Behind a robot's open mouth, a screen must hide the works and hold two devices. Datum: drum axis at the floor plate's upper face; "left" is the robot's.

- Floor plate: 2 mm thick, slots 10.5 × 1.5 mm at 20 mm left and right, 108 mm forward.
- Range sensor: looks straight ahead, centred, 19.5 mm up. Two 16 mm cans, 26 mm apart, stand on a 45 × 20 mm board; a 10.4 × 4.2 mm crystal sits between them, 6.5 mm lower.
- Speaker: 28 mm across, centre 54 mm right, 117.5 mm forward, 19.5 mm up, turned 28° toward the mouth's middle.
- Mouth: crown 51.5 mm up, corners 79 mm to left and right at the floor plate, in a wall of 159 mm inside radius that lifts off. Its left corner must be closed from view.
- Devices weigh 15 g together.
- Pink; one a year.

With 15 g to hold, the screen can be 1 mm pink card, laser-cut and folded over a form. Folds also make it stand by itself.

A straight 72 mm long faces forward and takes the sensor's board. On the right a wing turns 28°, which aims the speaker, and on the left a wing matches it. Both run straight on to 54 mm from the corner of their fold and end 1.4 mm from the wall, so the wall still lifts freely. At 52 mm high it just covers the mouth's crown.

The wings' length closes the mouth's corners, which lie 79 mm out at the floor plate. A shorter left wing, with a leg running forward at 72.5 mm, would leave a gap up to 7 mm wide that shows the works over the lowest 15 mm, and a short right wing would leave its side open in the same way. These wings end 4 mm past the corners.

The sensor's holes are 17 mm, 0.5 mm clear round each can, with a slot between them for the crystal. The speaker gets a 23 mm hole, so its rim has card to be glued to. Two 10 mm tongues with chamfered corners drop into the slots. The folds have an inside radius of 6 mm.

The part in CadQuery (millimetres):

```python
"""Mouth lining. It stands on the deck, shuts the works off from the mouth, and carries the range sensor and the speaker."""

import math

import cadquery as cq

DECK_CARD = 2
LIGHT_CARD = 1
TONGUE = 10
TONGUE_LEAD = 0.8
DECK_Z = 10.5
DECK_TOP = DECK_Z + DECK_CARD
LINING_Y, LINING_BACK, LINING_END, LINING_WING_Y = -108, 36, 83.7, -133.2  # a pink lining stands behind the mouth, and its wings run on past the mouth's corners, nearly to the wall
LINING_HEIGHT, LINING_R, LINING_TONGUE_PITCH = 52, 6, 40
SENSOR_Z = 32  # the range sensor and the speaker sit behind holes in the lining
SONAR_CAN_D, SONAR_PITCH, CRYSTAL, CRYSTAL_DROP = 16, 26, (10.4, 4.2), 6.5  # HC-SR04
SONAR_PLAY = 0.5
SPEAKER_X, SPEAKER_HOLE = -54, 23

BEND = math.atan2(LINING_Y - LINING_WING_Y, LINING_END - LINING_BACK)
OUTER_R = LINING_R + LIGHT_CARD


def bend_point(side, radius, angle):
    """A point on the left (-1) or right (1) bend, at an angle from the bend's top."""
    middle_r = LINING_R + LIGHT_CARD / 2
    x = LINING_BACK - middle_r * math.tan(BEND / 2) + radius * math.sin(angle)
    return (side * x, LINING_Y - middle_r + radius * math.cos(angle))


def wing_end(side, offset):
    """A corner at the end of the left (-1) or right (1) wing, at an offset from the sheet's middle."""
    return (side * (LINING_END + offset * math.sin(BEND)), LINING_WING_Y + offset * math.cos(BEND))


def tongue():
    """It hangs from z = 0 through the deck, with a lead-in at each corner."""
    return (
        cq.Workplane("XY", origin=(0, 0, -DECK_CARD))
        .box(TONGUE, LIGHT_CARD, DECK_CARD, centered=(True, True, False))
        .faces("<Z")
        .edges("|Y")
        .chamfer(TONGUE_LEAD)
    )


LINING_LINE = [(-LINING_END, LINING_WING_Y), (-LINING_BACK, LINING_Y), (LINING_BACK, LINING_Y), (LINING_END, LINING_WING_Y)]


def on_lining(leg, x):
    """The place at x on one straight of the lining, at the sensors' height over the deck, facing out of the mouth."""
    start, end = cq.Vector(*LINING_LINE[leg]), cq.Vector(*LINING_LINE[leg + 1])
    share = (x - start.x) / (end.x - start.x)
    origin = start + (end - start) * share + cq.Vector(0, 0, SENSOR_Z - DECK_TOP)
    return cq.Plane(origin, end - start, (end - start).cross(cq.Vector(0, 0, 1)))


SPEAKER_FACE, SONAR_FACE = on_lining(0, SPEAKER_X), on_lining(1, 0)

lining = (
    cq.Workplane("XY")
    .moveTo(*wing_end(-1, LIGHT_CARD / 2))
    .lineTo(*bend_point(-1, OUTER_R, BEND))
    .threePointArc(bend_point(-1, OUTER_R, BEND / 2), bend_point(-1, OUTER_R, 0))
    .lineTo(*bend_point(1, OUTER_R, 0))
    .threePointArc(bend_point(1, OUTER_R, BEND / 2), bend_point(1, OUTER_R, BEND))
    .lineTo(*wing_end(1, LIGHT_CARD / 2))
    .lineTo(*wing_end(1, -LIGHT_CARD / 2))
    .lineTo(*bend_point(1, LINING_R, BEND))
    .threePointArc(bend_point(1, LINING_R, BEND / 2), bend_point(1, LINING_R, 0))
    .lineTo(*bend_point(-1, LINING_R, 0))
    .threePointArc(bend_point(-1, LINING_R, BEND / 2), bend_point(-1, LINING_R, BEND))
    .lineTo(*wing_end(-1, -LIGHT_CARD / 2))
    .close()
    .extrude(LINING_HEIGHT)
)

for x in (-LINING_TONGUE_PITCH / 2, LINING_TONGUE_PITCH / 2):
    lining = lining.union(tongue().translate((x, LINING_Y, 0)))

sonar_cans = (
    cq.Workplane(SONAR_FACE)
    .rarray(SONAR_PITCH, 1, 2, 1)
    .circle(SONAR_CAN_D / 2 + SONAR_PLAY)
    .extrude(LIGHT_CARD, both=True)
)
crystal = (
    cq.Workplane(SONAR_FACE)
    .center(0, -CRYSTAL_DROP)
    .rect(SONAR_PITCH, CRYSTAL[1] + 2 * SONAR_PLAY)
    .extrude(LIGHT_CARD, both=True)
)
speaker = cq.Workplane(SPEAKER_FACE).circle(SPEAKER_HOLE / 2).extrude(LIGHT_CARD, both=True)

result = lining.cut(sonar_cans).cut(crystal).cut(speaker)
```
